- Closes the bore at each end of a prosthetic knee's axis against water and dirt. On one side it also carries the knee angle sensor's board.
- Distances run outward along the axis from the knee's centre.
- Frame: 20 mm bore, opening at 32.2 mm into a flat recess 26.6 mm across. The bearing's seat fills the bore up to 27.3 mm. On the sensor's side a slot 5.6 mm wide, for the board's lead, runs down from the bore; it is cut from 27.3 mm outward, through the recess's floor.
- Sensor board: 17 mm round, 0.8 mm thick, its back at 30.8 mm. It reads a magnet whose face is at 27.3 mm on the axis, so nothing magnetic may be near.
- The surrounding cover's skin lies at 35.5 mm; stay below it.
- Knocks, sweat, immersion to 1 m, -10 to 60 °C. Removable in a clinic.
- 6,000 a year; both sides use the same part.

The magnet rules out magnetic steel, and the cap takes knocks on the outside of the knee. It is turned from 6061 aluminium and anodised black.

A 19.94 mm spigot centres it in the 20 mm bore. It reaches in to 29.4 mm, 2.1 mm short of the bearing's seat. The 26 mm flange rests on the recess and gives the sealant a ring 3 mm wide. On the sensor's side the lead's slot breaks this ring for 5.6 mm, so there sealant must also fill the slot round the lead, or water reaches sensor and bearing.

A pocket of 17.5 mm in the spigot's end locates the board, with its floor at 30.8 mm. Board and magnet are then both placed along one axis, and the board's front stays 2.7 mm from the magnet, which is room for the sensor chip. The other side simply leaves the pocket empty.

The outer face is slightly domed and ends at 34.9 mm, 0.6 mm under the skin. A ring-shaped dish and a blind M3 hole finish it.

The cap must come off in a clinic, but its rim lies sunk in the recess with only 0.3 mm round it, and with a plain 3 mm hole no tool could pull it out of the sealant. So the hole is tapped M3, and a screw in it draws the cap out. It is drilled 2.5 mm to a flat floor at 32 mm, 2.9 mm deep. The upper 2 mm have full thread, four turns; the last 0.9 mm is room for the lead of a bottoming tap. A soft sealant of 2 MPa would hold the ring's 217 mm² with about 430 N, and four turns in 6061 bear over 2 kN. Only 1.2 mm of metal parts the hole from the board's pocket, so the screw is turned in by hand until it stops, and then pulled.

CAD program (build123d, mm):

```python
"""Knee pivot cap."""

from collections import namedtuple
from build123d import *

Turned = namedtuple("Turned", "outside inside grooves", defaults=((), ()))  # points (d, z[, arc radius]) from below; grooves (d, z0, z1[, root radius])
LEAD_IN = 0.3


def stepped(z, steps, way, edge):
    points = []
    for k, (d, end) in enumerate(steps):
        proud = [d > 0 and (not 0 <= j < len(steps) or way * (d - steps[j][0]) > 2 * edge + 0.1) for j in (k - 1, k + 1)]
        points += [(d - way * 2 * edge, z), (d, z + edge)] if proud[0] and edge else [(d, z)]
        points += [(d, end - edge), (d - way * 2 * edge, end)] if proud[1] and edge else [(d, end)]
        z = end
    return points


def shaft(z, *steps, edge=LEAD_IN):
    """Outside diameters (d, up to z) from z on, with a chamfer on each proud corner."""
    return stepped(z, steps, 1, edge)


def bore(z, *steps, edge=LEAD_IN):
    """Inside diameters (d, up to z) from z on; d = 0 is solid."""
    return stepped(z, steps, -1, edge)


KNEE_SEAT_D = 20
CAP_SEAT_X = 32.2
ANGLE_BOARD_D = 17
ANGLE_BOARD_X = 30.8
KNEE_PIVOT_CAP = Turned(shaft(29.4, (KNEE_SEAT_D - 0.06, CAP_SEAT_X))[:2] + [(KNEE_SEAT_D - 0.06, CAP_SEAT_X), (26, CAP_SEAT_X), (26, 33.5), (9, 34.9, 60)],
                        bore(29.4, (ANGLE_BOARD_D + 0.5, ANGLE_BOARD_X), (0, 32), (2.5, 32.9), (3, 34.9), edge=0))  # M3 for the screw that pulls the cap, drawn at 3; drilled 2.5 to the floor
CAP_BOSS_D, CAP_DISH_D, CAP_DISH_X = 7.5, 14, 33.4
FAR = 70  # past the side of the leg


def path_edges(points):
    spots = [Vector(p[0] / 2, p[1]) for p in points]
    with BuildLine(mode=Mode.PRIVATE) as path:
        for a, b, p in zip(spots, spots[1:], points[1:]):
            if (a - b).length > 1e-6:
                RadiusArc(a, b, -p[2]) if len(p) > 2 else Line(a, b)
    return list(path.edges())


def half_section(piece):
    """The sketch that a turned piece is revolved from."""
    inside = piece.inside or [(0, piece.outside[0][1]), (0, piece.outside[-1][1])]
    ends = [edge for k in (0, -1) for edge in path_edges([inside[k][:2], piece.outside[k][:2]])]
    with BuildSketch(Plane.XZ) as section:
        make_face(path_edges(piece.outside) + path_edges(inside) + ends)
        for d, low, high, *rounded in piece.grooves:
            with Locations((d / 2, low)):
                (SlotOverall if rounded else Rectangle)(FAR, high - low, align=Align.MIN, mode=Mode.SUBTRACT)
    return section.sketch


with BuildPart() as cap:
    revolve(half_section(KNEE_PIVOT_CAP), Axis.Z)
    with BuildSketch(Plane.XY.offset(CAP_DISH_X)):
        Circle(CAP_DISH_D / 2)
        Circle(CAP_BOSS_D / 2, mode=Mode.SUBTRACT)
    extrude(amount=3, mode=Mode.SUBTRACT)

result = cap.part
```
